Two upright sides form the back frame of a reclining massage chair; 4,000 a year. Positions are radius/angle from the track's centre, angles measured rearward from straight down.

- Three track segments, middles at 43.6°, 56.9° and 70.2°. Each has 4.2 mm screws at 903.5, ±4°, and 6 mm pegs, 2.84 long, at 932, ±5°. The segments swell.
- End stop: M4 at 932/77.2°.
- Curved pad ledge along the front; its back is at 825.3.
- Three 25.4 mm square cross tubes pass through at 1,057/66°, 48° and 39°, their sides sloping 53.8° down toward the front.
- Screwdriver access at 868/70°, 868/63°, 1,003/60.1° and 1,018/53.2°.
- Valve unit: two M4 fixings, 73 mm either side of 1,040/57.5° along the tangent.
- Hinge at 950/37°; the facing plate ends at 36°, and a finger must fit between.

Each side takes about 350 N from the sitter. Behind the tubes 50 mm is free.

Everything here lies in one plane, so the part is a flat laser-cut plate of S235. One cut places pegs, screws and tubes together, and that keeps the rack segments in pitch. The same blank serves left and right.

I take 3.04 mm plate: the 2.84 mm pegs then stay below the far face.

Each segment gets one round 6.1 mm peg hole and one slot about 1 mm longer, so that the segment is located but can still swell. Screw holes are 4.8 mm.

The front edge follows the ledge at radius 825.3 for a continuous weld. The tube windows are 25.6 mm square, and the outline runs 26 mm round their centres, which leaves 13 mm beside each flat.

At the hip the plate stops at 38°. With the facing plate at 36° the gap is 825 × 2° in radians = 29 mm.

Access holes are 20 mm, and the valve fixings are 5.4 mm holes for self-clinching nuts. Powder coating follows welding, with the peg holes and slots plugged: 0.06 to 0.08 mm of powder on each wall would leave only 5.94 to 5.98 mm for a 6 mm peg. The nuts are pressed in before coating, and their threads are plugged too.

CAD program (CadQuery, mm):

```python
"""Back web, in the chair's side view: x forward, z up, the plate's middle at y = 0. The track's centre is at x = 1100, z = 1290, not at the origin."""

import math
import cadquery as cq

sin, cos = (lambda a, f=f: f(math.radians(a)) for f in (math.sin, math.cos))


def polar(at, r, angle):
    return at[0] + r * cos(angle), at[1] + r * sin(angle)


SHEET = 2.28
PLATE = 3.04
CLOTH = 1
TRACK_CENTRE, MODULE, RACK_TEETH, SEGMENT_TEETH = (1100, 1290), 2, 950, 35
PITCH_R, SEGMENT_ANGLE, SEGMENTS = MODULE * RACK_TEETH / 2, 360 * SEGMENT_TEETH / RACK_TEETH, 3  # segments on each side of the hip
HIP_ANGLE = 37
HIP_RELIEF = 1
COVER_ANGLE = -53.8
PAD_R = 822
TIE = 25.4
WELD_GAP = 0.2
TRACK_SCREW_R = 903.5
TRACK_SCREW_ANGLE = 4
TRACK_PEG_D = 6
TRACK_PEG_ANGLE = 5
PINION_TEETH = 18
WHEEL_R = PITCH_R - MODULE * PINION_TEETH / 2
VALVES_SIZE = (130, 34, 30)


def around(items):
    return zip([items[-1], *items[:-1]], items, [*items[1:], items[0]])


def on_track(angle, r):
    """A point at this radius from the track's centre, so many degrees back from straight down."""
    return TRACK_CENTRE[0] - r * sin(angle), TRACK_CENTRE[1] - r * cos(angle)


WING_SCREWS = [on_track(70, 868), on_track(63, 868), (230, 790), (285, 680)]
TIES = [on_track(angle, 1057) for angle in (66, 48, 39)]


def belt(plane, circles):
    """Draws a band laid anticlockwise round circles (u, v, r): r = 0 is a corner."""
    lean = lambda a, b: math.degrees(math.atan2(b[1] - a[1], b[0] - a[0]) - math.acos((a[2] - b[2]) / math.dist(a[:2], b[:2])))
    path = plane.moveTo(*polar(circles[0], circles[0][2], lean(circles[-1], circles[0])))
    for a, b, c in around(circles):
        arrive, leave = lean(a, b), lean(b, c)
        sweep = (leave - arrive) % 360
        if b[2]:
            path = path.threePointArc(polar(b, b[2], arrive + sweep / 2), polar(b, b[2], leave))
        path = path.lineTo(*polar(c, c[2], leave))
    return path.close()


CLINCH = {3: 4.2, 4: 5.4}


def feet_of(size, at=(0, 0)):
    """The two fixing holes of a unit, beyond its ends."""
    return [(at[0] + way * (size[0] / 2 + 8), at[1]) for way in (-1, 1)]


SEGMENT_MIDDLES = [HIP_ANGLE + (k + 0.5) * SEGMENT_ANGLE for k in range(-SEGMENTS, SEGMENTS)]
TRACK_SCREWS = [on_track(middle + way * TRACK_SCREW_ANGLE, TRACK_SCREW_R) for middle in SEGMENT_MIDDLES for way in (-1, 1)]
BACK_VALVES_AT, BACK_VALVES_ANGLE = on_track(57.5, 1040), -57.5
BACK_VALVE_SCREWS = [polar(BACK_VALVES_AT, p[0], BACK_VALVES_ANGLE) for p in feet_of(VALVES_SIZE)]
TRACK_STOPS = [on_track(HIP_ANGLE + way * (SEGMENTS * SEGMENT_ANGLE + 0.45), WHEEL_R) for way in (-1, 1)]

tie_hole = cq.Sketch().rect(TIE + WELD_GAP, TIE + WELD_GAP, COVER_ANGLE).vertices().fillet(3)


def peg_holes(plate, middles):
    """For the pegs of each track segment: a hole, and a slot that lets the nylon swell."""
    d = TRACK_PEG_D + 0.1
    travel = 2 * WHEEL_R * sin(0.03)
    for a in middles:
        plate = plate.pushPoints([on_track(a - TRACK_PEG_ANGLE, WHEEL_R)]).circle(d / 2).cutBlind(PLATE)
        slot_angle = a + TRACK_PEG_ANGLE
        plate = plate.pushPoints([on_track(slot_angle, WHEEL_R)]).slot2D(travel + d, d, -slot_angle).cutBlind(PLATE)
    return plate


top, hip = HIP_ANGLE + SEGMENTS * SEGMENT_ANGLE, HIP_ANGLE + HIP_RELIEF
outline = [(*on_track(top, 800), 0), (*on_track(top + 1.1, 920), 0), (*on_track(top + 1.1, 950), 0), (*TIES[0], 26), (*TIES[1], 26), (*TIES[2], 26), (*on_track(hip, PITCH_R), 0), (*on_track(hip, 800), 0)]

plate = belt(cq.Workplane("XZ", origin=(0, PLATE / 2, 0)), outline).extrude(PLATE)
plate = plate.pushPoints([TRACK_CENTRE]).circle(PAD_R + CLOTH + SHEET).cutBlind(PLATE)

for spots, d in (
    (TRACK_SCREWS[2 * SEGMENTS:], 4.8),
    (BACK_VALVE_SCREWS, CLINCH[4]),
    (WING_SCREWS, 20),
    (TRACK_STOPS[1:], 4.3),
):
    plate = plate.pushPoints(spots).circle(d / 2).cutBlind(PLATE)

plate = plate.pushPoints(TIES).placeSketch(tie_hole).cutBlind(PLATE)
result = peg_holes(plate, SEGMENT_MIDDLES[SEGMENTS:])
```
